Inside each track wheel's hub, two sealed 6201 bearings sit in a plain bore of 31.98 mm. Something has to keep their outer rings 24 mm apart, face to face, and that is this part. It turns with the hub. A second spacer, 16 mm in outside diameter and also 24 long, stands still between the inner rings on the same axis. The bearings' seals lie inside a diameter of 27 mm and must not be touched.

A sliding track can push sideways with about 260 N, which passes through your part from one ring to the other. It has to drop in by hand after the first bearing is fitted. The space is closed and dry. There are twelve wheels on a robot and two robots a year: 24 pieces.

A plain tube is enough, turned and parted off 6061 bar and then faced to length. The facing matters most: at 24 mm it must match the spacer between the inner rings, or tightening the stack would load the balls sideways.

The outside is 31.8 mm, 0.18 less than the hub's bore, so the sleeve drops in by hand but stays nearly central. The 28 mm bore keeps it off the seals and leaves 6 mm all round to the standing spacer.

That makes a wall of 1.9 mm. Its end area is 178 mm², so 260 N gives only 1.5 MPa, and aluminium needs no help from steel here. Tumbling takes off the burrs that could otherwise hold a ring askew.

CAD program (build123d, mm):

```python
"""Hub sleeve."""

from build123d import *

WHEEL_BEARING = (12, 32, 10, 18.4)  # 6201-2RS: bore, outside, width, inner ring
WHEEL_BEARING_Z = (4, 38)  # from the wheel's inner face
BASE = (Align.CENTER, Align.CENTER, Align.MIN)
WHEEL_SLEEVE = (12.2, 16, WHEEL_BEARING_Z[1] - WHEEL_BEARING_Z[0] - WHEEL_BEARING[2])  # bore, outside, length
HUB_SLEEVE = (28, 31.8, WHEEL_SLEEVE[2])


def sleeve(bore, outside, length):
    with BuildPart() as tube:
        Cylinder(outside / 2, length, align=BASE)
        Hole(bore / 2)
    return tube.part


result = sleeve(*HUB_SLEEVE)
```
